We need the left hand of a passive humanoid robot: a life-size, relaxed human shape that visitors shake, whose fingers yield in a fall and return to shape. It sits on a 54 mm round shoulder, the datum, over a spigot 50 mm across and 11 mm high with a 0.8 mm barb from 4 to 6 mm up; a stiff frame, 23 mm wide, continues up, reaching 21/21, 20.5/20.9, 8.8/20.5, 3.5/20.3, 0/19.2, −1/17.2 and −1/12.5 mm toward palm/back of the spigot's axis at 11, 20, 52, 66, 79, 88 and 100 mm. It may stand 205 mm tall, 135 mm wide and 70 mm deep, weigh 170 g, and must take 30 N on the palm, 2 kg over the thumb web and 100 N knocks on a fingertip, in sun and under daily wiping, at 600 a year.

Yielding fingers and a life in the sun point to chloroprene rubber, 80 Shore A and black through. It is compression-moulded in a two-part mould over a mandrel, which leaves room for the frame and keeps the mass down: 106 cm³ weighs 143 to 159 g, depending on the compound (1.35 to 1.5 g/cm³).

The wall is nominally 2.6 mm, so the warm hand can stretch and strip off through its own wrist. Up to 2 mm is added under the finger webs and round the thumb's foot, where knocks bend the rubber. The thumb and fingertips are solid. The palm lies close over the frame, which takes the push.

At the wrist the bore is 50.2 mm, leaving 0.1 mm all round for adhesive. A groove follows the barb with the same gap, and a lead-in helps the bore over the spigot. The rounded lip is about 58.5 mm across, so it covers the shoulder's edge. The hand stands 184 mm above the shoulder, an adult's size.

CAD program (FreeCAD, mm):

```python
"""Left hand. The shoulder on which it sits is at z = 52 (LIP_Z), and the spigot's axis is the z axis; z runs to the fingers, x to the thumb, y out of the palm."""

import math
import FreeCAD as App
import Part
from FreeCAD import Vector

LIP_Z = 52
LIP_D = 58.5
LIP_RINGS = [(55, LIP_Z), (57, LIP_Z), (LIP_D + 0.5, LIP_Z + 0.2), (LIP_D, LIP_Z + 3)]  # diameter, z: the lip's rounded edge
RING_COLUMNS = 26
STATIONS = (0, 2, 5, 8, 11, 12, 13, 14, 15, 16, 17, 18, 19, 21, 23, 24, 25)  # the columns that BACK and PALM give; the others lie between them
BACK = {  # z: (x, y) at the little finger's edge, four tendons, the thumb's muscle, and the thumb's edge (2)
    65: [(-29, 8), (-28, -7), (-16, -23), (2, -29), (19, -25), (27, -19), (31, -9), (31.5, 0)],
    74: [(-31.5, 9), (-29.5, -7), (-15, -23), (0.5, -29), (17, -27), (29.5, -23.5), (35.5, -10.5), (35.5, 1)],
    81: [(-34, 9), (-30.5, -7), (-15, -23), (-1, -29), (15.5, -29), (31.5, -25.5), (39.5, -11), (41, 2.5)],
    89: [(-37.5, 9), (-31.5, -8), (-15, -23), (-2.5, -29), (13, -30.5), (33, -28), (44.5, -12), (50.5, 3.5)],
    104: [(-42.5, 8.5), (-34, -8), (-15, -23), (-4, -29), (10, -31), (34.5, -31), (46.5, -19), (47, 5)],
    117: [(-46.5, 8.5), (-37, -7), (-17, -22), (-4, -28), (11, -30), (32.5, -28.5), (42.5, -20), (39, 4)],
    131: [(-49, 8.5), (-41, -4), (-20, -20), (-3, -27), (15, -29), (31.5, -25), (35, -14.5), (32.5, -4)],
    146: [(-52, 8.5), (-43, -1), (-25, -17), (-2, -24), (21, -28), (31.5, -22.5), (35.5, -9.5), (32.5, -0.5)],
}
PALM = {  # z: (x, y) at the thumb ball's crest (2), the wrist's dimple and its tendon (3), the hollow, and the ridge that curves along the little finger's edge (3)
    65: [(29, 10.5), (23, 18.5), (17.5, 22.5), (14, 25.5), (9, 26), (0, 27.5), (-6, 29), (-10, 28.5), (-21, 21.5)],
    74: [(29, 11), (23, 17.5), (19, 17), (16.5, 24), (12, 23), (-2, 23.5), (-15.5, 25.5), (-19, 27), (-25, 22.5)],
    81: [(30, 12), (24, 17), (20, 12.5), (17, 22.5), (12, 20.5), (-4.5, 20.5), (-21.5, 24), (-24.5, 26), (-28, 22)],
    89: [(30.5, 15), (24, 19.5), (20, 19.5), (15, 19), (8, 17.5), (-8, 17.5), (-26.5, 22), (-29.5, 24.5), (-32.5, 20.5)],
    104: [(37, 15), (29, 14.5), (19, 13.5), (10, 12), (1, 11.5), (-15, 13), (-34.5, 17.5), (-38, 20), (-40.5, 16.5)],
    117: [(30, 10), (24, 9.5), (14, 8), (5, 5), (-3, 6.5), (-19, 10.5), (-39, 16), (-42.5, 19), (-45, 15.5)],
    131: [(27.5, -1.5), (18, 0), (10, 2), (4, 5), (-3, 7), (-21, 9.5), (-42, 15), (-46, 18), (-48, 15)],
    146: [(25, -0.5), (16, 0), (9, 2.5), (2, 6.5), (-5, 6), (-21, 8.5), (-39, 12.5), (-46, 17.5), (-50, 15)],
}
THUMB_BALL = [  # (x, y, z) round the thumb's foot
    (55.5, -6, 106), (57.5, 3.5, 103.5), (47, 13.5, 102.5),  # its flat outer face
    (42, 17, 105), (39, 14.5, 108), (36, 12, 113),  # the crest that slopes down to the wrist's dimple, and the face that falls into the palm
    (35, 9, 117), (37.5, 1.5, 118), (40.5, -4.5, 118),  # the web
    (43.5, -12, 117), (50, -14, 112.5), (53, -11, 109.5),  # the back
]
KNUCKLE_ARCH = {131: 3, 146: 5}  # z: how far the ring drops at ARCH_REACH to either side of ARCH_X
ARCH_X, ARCH_REACH = 5, 50
VALLEYS = {117: (0.5, 0.5, 1), 131: (1.5, 1.5, 2), 146: (2.5, 3, 3.5)}  # z: depth between the tendons, little finger first
VALLEY_COLUMNS = ((3, 4), (6, 7), (9, 10))
TENDONS = {104: 0.7, 117: 1, 131: 1, 146: 0.5}  # z: height of the ridges that run from the knuckles toward the wrist
TENDON_COLUMNS = (5, 8, 11)
RELIEF = {  # (z, column): how far the skin swells
    (104, 12): 2, (117, 12): 1.5, (104, 13): -8, (117, 13): -7,  # the muscle on the back, and the crease between it and the thumb
    (146, 20): -1,  # between the pads below the middle and the ring finger
}


class Digit:
    def __init__(self, roll, fullness, dome, rows):
        self.roll = roll
        self.fullness = fullness
        self.dome = dome
        self.rows = rows


LITTLE = Digit(-14, 0.06, 6.5, [(-44.5, 10.5, 154.5, 14, 14.5), (-44, 13.5, 167.5, 14, 13), (-44, 16, 180, 13, 12), (-43, 20.5, 192.5, 12, 11.5), (-41.5, 24.5, 200, 10.5, 10)])
RING = Digit(-10, 0.06, 7.5, [(-22.5, -3, 160, 18, 19.5), (-23.5, 1.5, 174.5, 16.5, 17), (-24, 8, 192, 14, 15), (-23, 14.5, 210.5, 14.5, 15), (-21.5, 23, 225, 13, 13.5)])
MIDDLE = Digit(-6, 0.06, 8, [(1, -6.5, 162, 18.5, 24), (1.5, -4.5, 177, 20, 21), (2, 1.5, 196.5, 19.5, 20), (2.5, 13, 213.5, 18.5, 19), (3, 22.5, 232, 18, 17)])
INDEX = Digit(-2, 0.06, 8, [(26.5, -8, 161.5, 19, 26.5), (29.5, -4, 175, 19, 24), (33, 3.5, 189.5, 17.5, 21.5), (37, 13, 205, 16, 18), (39.5, 18.5, 216.5, 14.5, 14.5)])
THUMB = Digit(108, 0.25, 5.5, [(53, 4, 118.5, 19, 16), (57.5, 6.5, 127.5, 16, 15.5), (60.5, 9.5, 137, 15, 13.5), (64, 12, 142, 12.5, 11)])
FINGERS = (LITTLE, RING, MIDDLE, INDEX)
FINGER_CELLS, THUMB_CELLS = 2, 3  # a digit's root is a square of so many cells of the net each way
THUMB_ROOT_Z, THUMB_ROOT_COLUMN = 89, 13
WEB_RISE = (-1.5, 1.5, 1)  # of each web above the roots of its fingers
WEB_SLOPE = 2.5  # the webs fall toward the back of the hand
WEB_PINCH = 0.2  # share by which a web narrows from each side at its ends
LEAD_IN = 0.5
SPIGOT_D = 50
SPIGOT_TOP = 63
BARB_Z, BARB_H, BARB = 56, 2, 0.8  # its foot, its length, and how far it stands out
SKIN_WALL = 2.6
WEB_STOCK = 2  # more wall under the fingers' webs and round the thumb's foot, where a knock bends them
FINGER_HOLLOW_ROWS, THUMB_HOLLOW_ROWS = 4, 1  # how far the hollow reaches into fingers and thumb
RIDGE_COLUMN = 24  # behind the ridge along the little finger's edge the hollow is rounded
BOND_GAP = 0.1  # between the band and the spigot
BORE_D = SPIGOT_D + 2 * BOND_GAP
BORE_RINGS = [(BORE_D, z) for z in (LIP_Z - 6, LIP_Z - 2, LIP_Z + 2, LIP_Z + 6, SPIGOT_TOP - 2)]


def total(vectors):
    return sum(vectors, Vector())


def overshoot(count):
    """How much wider than the surface a round ring of so many control points is."""
    return 3 / (2 + math.cos(2 * math.pi / count))


def round_ring(d, z):
    """A ring of the wrist; its second column points to -x."""
    spoke = Vector(-d / 2 * overshoot(RING_COLUMNS), 0, z)
    return [App.Rotation(Vector(0, 0, 1), 360 * (k - 1) / RING_COLUMNS).multVec(spoke) for k in range(RING_COLUMNS)]


def palm_ring(z):
    """A ring of the palm: a closed curve through its stations, with its valleys, tendons and relief."""
    given = [Vector(x, y, z - KNUCKLE_ARCH.get(z, 0) * ((x - ARCH_X) / ARCH_REACH) ** 2) for x, y in BACK[z] + PALM[z]]
    count = len(STATIONS)
    steps = [(STATIONS[(k + 1) % count] - STATIONS[k]) % RING_COLUMNS for k in range(count)]
    ways = [(given[(k + 1) % count] - given[k - 1]) / (steps[k] + steps[k - 1]) for k in range(count)]
    ring = []
    for k, step in enumerate(steps):
        a, b, u, v = given[k], given[(k + 1) % count], ways[k] * step, ways[(k + 1) % count] * step
        for t in (i / step for i in range(step)):
            ring.append((a * (1 + 2 * t) + u * t) * (1 - t) ** 2 + (b * (3 - 2 * t) + v * (t - 1)) * t**2)
    for columns, depth in zip(VALLEY_COLUMNS, VALLEYS.get(z, ())):
        for k in columns:
            ring[k] += Vector(0, depth, 0)
    for k in TENDON_COLUMNS:
        ring[k] -= Vector(0, TENDONS.get(z, 0), 0)
    outward = [(ring[(k + 1) % RING_COLUMNS] - ring[k - 1]).cross(Vector(0, 0, 1)).normalize() for k in range(RING_COLUMNS)]
    return [point + outward[k] * RELIEF.get((z, k), 0) for k, point in enumerate(ring)]


def digit_rings(digit, cells, rows):
    """The rings of a finger or the thumb, all or so many, and the points of the dome that closes them."""
    centres = [Vector(*row[:3]) for row in digit.rows]
    count, rings = 4 * cells, []
    for k, (*_, width, thickness) in enumerate(digit.rows[:rows]):
        level_root = k == 0 and cells == FINGER_CELLS
        along = Vector(0, 0, 1) if level_root else (centres[min(k + 1, len(centres) - 1)] - centres[max(k - 1, 0)]).normalize()
        through = along.cross(App.Rotation(Vector(0, 0, 1), digit.roll).multVec(Vector(1, 0, 0))).normalize()
        across, through = through.cross(along) * width, through * thickness
        turns = [math.radians(225 + 360 * i / count) for i in range(count)]
        swell = [overshoot(count) * (1 + digit.fullness * math.sin(2 * t) ** 2) / 2 for t in turns]
        rings.append([centres[k] + (across * math.cos(t) + through * math.sin(t)) * s for t, s in zip(turns, swell)])
    crown, inner = centres[k] + along * digit.dome, range(1, cells)
    return rings, {(i, j): crown + across * (i / cells - 0.5) + through * (j / cells - 0.5) for i in inner for j in inner}


def square_rim(n):
    """The nodes round a square of n by n cells, anticlockwise."""
    return [(i, 0) for i in range(n)] + [(n, j) for j in range(n)] + [(n - i, n) for i in range(n)] + [(0, n - j) for j in range(n)]


def band(low, high):
    """The four-sided cells between two rings."""
    return [(low[k - 1], low[k], high[k], high[k - 1]) for k in (*range(1, len(low)), 0)]


def corners(cell):
    """A cell's nodes, starting from each corner in turn."""
    return [cell[k:] + cell[:k] for k in range(4)]


def control_net(inside):
    """Points and cells of the net for the skin, or for the hollow that lies one wall inside it."""
    points, cells = [], []

    def put(new):
        points.extend(new)
        return list(range(len(points) - len(new), len(points)))

    def grow(root, rings, dome, size):
        for ring in map(put, rings):
            cells.extend(band(root, ring))
            root = ring
        cap = dict(zip(square_rim(size) + list(dome), root + put(list(dome.values()))))
        cells.extend((cap[i, j], cap[i + 1, j], cap[i + 1, j + 1], cap[i, j + 1]) for i in range(size) for j in range(size))

    wrist = [put(round_ring(d, z)) for d, z in (BORE_RINGS if inside else LIP_RINGS)]
    palm = [put(palm_ring(z)) for z in PALM]

    # Fingers; a root ring runs along the back (0 to 2), the thumb's side (3), the palm (4 to 6) and the far side (7)
    roots = []
    for finger in FINGERS:
        rings, dome = digit_rings(finger, FINGER_CELLS, FINGER_HOLLOW_ROWS if inside else None)
        roots.append(put(rings[0]))
        grow(roots[-1], rings[1:], dome, FINGER_CELLS)

    # Webs
    webs = set()
    for a, b, rise in zip(roots, roots[1:], WEB_RISE):
        cells += [(a[2], b[0], b[7], a[3]), (a[3], b[7], b[6], a[4])]
        for i, j, lift, pinch in ((a[2], b[0], -WEB_SLOPE, WEB_PINCH), (a[3], b[7], rise, 0), (a[4], b[6], 0, WEB_PINCH)):
            up, inward = Vector(0, 0, lift), (points[j] - points[i]) * pinch
            points[i] += up + inward
            points[j] += up - inward
            webs |= {i, j}

    # Wrist and palm up to the knuckles, with the thumb growing out of an opening
    knuckles = [roots[0][7], *(i for r in roots for i in r[:3]), roots[-1][3], *(i for r in roots[::-1] for i in r[4:7])]
    stack = [*wrist, *palm, knuckles]
    opening = [ring[THUMB_ROOT_COLUMN:][: THUMB_CELLS + 1] for ring in palm[list(PALM).index(THUMB_ROOT_Z) :][: THUMB_CELLS + 1]]
    taken = {i for row in opening for i in row}
    cells += [cell for low, high in zip(stack, stack[1:]) for cell in band(low, high) if not taken.issuperset(cell)]
    thumb_start = len(points)
    rings, dome = digit_rings(THUMB, THUMB_CELLS, THUMB_HOLLOW_ROWS if inside else None)
    grow([opening[j][i] for i, j in square_rim(THUMB_CELLS)], [[Vector(*point) for point in THUMB_BALL], *rings], dome, THUMB_CELLS)

    # The hollow: every node above the wrist moves one wall inward, and further at the webs and in the thumb
    if inside:
        for ring in palm:
            for side in (1, -1):
                near, far = (ring[(RIDGE_COLUMN + side * k) % RING_COLUMNS] for k in (1, 2))
                points[near] += (points[far] - points[near]) / 3
        outward = {}
        for v, a, _, b in (c for cell in cells for c in corners(cell) if c[0] > wrist[-1][-1]):
            outward[v] = outward.get(v, Vector()) + (points[a] - points[v]).cross(points[b] - points[v]).normalize()
        for v, way in outward.items():
            points[v] -= way.normalize() * (SKIN_WALL + WEB_STOCK * (v >= thumb_start)) + Vector(0, 0, WEB_STOCK * (v in webs))
    return points, cells


def raised(p):
    """The five control points of a quartic that equals the cubic p."""
    return [p[0], (p[0] + p[1] * 3) / 4, (p[1] + p[2]) / 2, (p[2] * 3 + p[3]) / 4, p[3]]


def bezier_face(patch):
    surface = Part.BezierSurface()
    surface.increase(4, 4)
    for (i, j), point in patch.items():
        surface.setPole(i + 1, j + 1, point)
    return surface.toShape()


def bezier_edge(poles):
    curve = Part.BezierCurve()
    curve.setPoles(poles)
    return curve.toShape()


def smooth_solid(points, cells):
    """The solid that a net describes: one Bezier face a cell, tangent to its neighbours, and a flat face at the wrist.
    The first ring only steers the surface."""
    valence = {}
    for cell in cells:
        for v in cell:
            valence[v] = valence.get(v, 0) + 1
    inner, after = {}, {}
    for v, a, far, b in (c for cell in cells for c in corners(cell)):
        inner[v, a] = (points[v] * valence[v] + (points[a] + points[b]) * 2 + points[far]) / (valence[v] + 5)
        after[v, a] = b

    # Each node's place on the surface, and its handles, which lie in one plane
    node, handle = {}, {}
    for v, first in after:
        if v >= RING_COLUMNS and v not in node:
            n, fan = valence[v], [first]
            while len(fan) < n:
                fan.append(after[v, fan[-1]])
            spokes = [(inner[v, fan[k]] + inner[v, fan[k - 1]]) / 2 for k in range(n)]
            node[v] = total(spokes) / n
            for k, a in enumerate(fan):
                handle[v, a] = node[v] + total(s * math.cos(2 * math.pi * (j - k) / n) for j, s in enumerate(spokes)) * 2 / n

    patches, sides = [], {}
    for a, b, c, d in (cell for cell in cells if min(cell) >= RING_COLUMNS):
        cubic = [
            (node[a], handle[a, d], handle[d, a], node[d]),
            (handle[a, b], inner[a, b], inner[d, a], handle[d, c]),
            (handle[b, a], inner[b, c], inner[c, d], handle[c, d]),
            (node[b], handle[b, c], handle[c, b], node[c]),
        ]
        patch = dict(((i, j), p) for j, line in enumerate(zip(*map(raised, cubic))) for i, p in enumerate(raised(line)))
        patches.append(patch)
        places = [((i, 0), (i, 1)) for i in range(5)]
        for edge in ((a, b), (b, c), (c, d), (d, a)):
            sides[edge] = patch, places
            places = [tuple((4 - j, i) for i, j in pair) for pair in places]

    # Where three or five cells meet, the rows beside each edge are eased until both faces are tangent
    seams = [(a, b) for a, b in sides if a < b and (valence[a], valence[b]) != (4, 4)]
    for a, b in seams * 20:
        (left, here), (right, there) = sides[a, b], sides[b, a]
        p, q = math.cos(2 * math.pi / valence[a]), -math.cos(2 * math.pi / valence[b])
        start, middle, end = handle[a, b] - node[a], handle[b, a] - handle[a, b], node[b] - handle[b, a]
        for i, skew in ((1, middle * p * 0.75), (2, (end * p + start * q) * 0.25), (3, middle * q * 0.75)):
            (on, beside), (_, opposite) = here[i], there[4 - i]
            move = (skew + left[on] * 2 - left[beside] - right[opposite]) / 2
            left[beside] += move
            right[opposite] += move

    faces = [bezier_face(patch) for patch in patches]
    rim = [bezier_edge([patch[on] for on, _ in places]) for (a, b), (patch, places) in sides.items() if (b, a) not in sides]
    return Part.makeSolid(Part.Shell([*faces, Part.Face(Part.Wire(rim))]))


def barb_outline(gap=0):
    """The points (radius, z) of the spigot's barb, or of its groove so far from it: the catching face, the land and the lead-in"""
    r, foot = SPIGOT_D / 2 + gap, BARB_Z - gap
    return [(r, foot), (r + BARB, foot + BARB / 4), (r + BARB, foot + BARB_H / 3), (r, foot + BARB_H + 2 * gap)]


def turned(outline):
    """The ring that an outline of points (radius, z) sweeps round the z axis."""
    points = [Vector(r, 0, z) for r, z in outline]
    return Part.Face(Part.makePolygon(points + points[:1])).revolve(Vector(0, 0, 0), Vector(0, 0, 1), 360)


def skin():
    """The outside of the left hand."""
    return smooth_solid(*control_net(inside=False))


def hollow():
    """The room in palm and fingers, and the wrist's bore with its lead-in and the groove for the barb"""
    r, low, groove = BORE_D / 2, LIP_Z - 1, barb_outline(BOND_GAP)
    room = smooth_solid(*control_net(inside=True))
    lead_in = turned([(r - 1, low), (r + LEAD_IN + 1, low), (r - 1, LIP_Z + LEAD_IN + 1)])
    barb_room = turned([(r - BARB, groove[0][1] - BARB / 4), *groove[1:3], (r - BARB, 2 * groove[3][1] - groove[2][1])])
    return room.fuse([lead_in, barb_room])


def make_left_hand():
    return skin().cut(hollow())


result = make_left_hand()
Part.show(result)
```
